- Keep water out where a panel lead enters its plug, on a solar inverter that hangs outdoors for years without service. IP67, air from -40 to 65 °C.
- The lead's round jacket is 5.7 mm across; deliveries vary from 5.4 to 6.1 mm.
- Around it lies the plug's bore, 9.68 mm at the cable end and 9.60 mm at the contact end of the seal's room.
- That room is 4 mm long once the gland is tight. A claw ring, with a flat face from 7.0 to 9.4 mm in diameter, closes it from the cable end. A fixed collar, flat from 6.4 mm (male plug) or 6.65 mm (female plug) to 9.4 mm, is the floor.
- The claw ring takes the cord pull, so the seal carries only its own squeeze.
- It is threaded along the lead by hand before the gland is closed.
- Needed: 1,600,000 a year, eight in each inverter.

Silicone stays springy at -40 °C, where a stiff rubber would stop following the jacket. A plain sleeve would have to be squeezed over its whole length, so this ring is thick only in the middle.

- **Crests:** a 1 mm wide band measures 5.2 mm inside and 10.1 mm outside, a wall of 2.45 mm. The gap between a 5.7 mm jacket and the bore is 1.97 mm, a squeeze of 20%. The thinnest lead still gets 13%, the thickest 28%.
- **Tapered ends:** the wall falls to 0.98 mm at both ends. Rubber doesn't compress, so the squeezed crests need this room to flow into.
- **Length:** 4.25 mm in a 4 mm room. On a 5.7 mm lead the seal's 8.0 mm² section then fills the 4 x 1.97 = 7.9 mm² there is, and the claw ring meets firm rubber. On a thicker lead it stops earlier.
- **Symmetry:** both ends are alike, so it can't be threaded on the wrong way round.

The model, in FreeCAD:

```python
"""DC cable seal, drawn unsqueezed. z runs along the lead toward the contact, from the back of the gland nut; the seal's room lies from z = 6 to 10."""

import FreeCAD as App
import Part
from FreeCAD import Vector

SIDES = (-1, 1)
DC_CABLE = 5.7
PV_BORE = 9.6
CLAW_END = 6
SEAL_END = 10
SEAL_SQUEEZE = 0.25
SEAL_CREST = 1


def turned(*profile):
    """A body of revolution about z, from corners (diameter, z)."""
    points = [Vector(d / 2, 0, z) for d, z in profile]
    face = Part.Face(Part.makePolygon(points + points[:1]))
    return face.revolve(Vector(0, 0, 0), Vector(0, 0, 1), 360)


cable = DC_CABLE
bore = PV_BORE
start = CLAW_END
end = SEAL_END

recess, start = (bore - cable) / 4, start - SEAL_SQUEEZE
crest = [(start + end + side * SEAL_CREST) / 2 for side in SIDES]

result = turned((cable + recess, start), (bore - recess, start), *[(bore + 2 * SEAL_SQUEEZE, z) for z in crest],
                (bore - recess, end), (cable + recess, end), *[(cable - 2 * SEAL_SQUEEZE, z) for z in reversed(crest)])
Part.show(result)
```
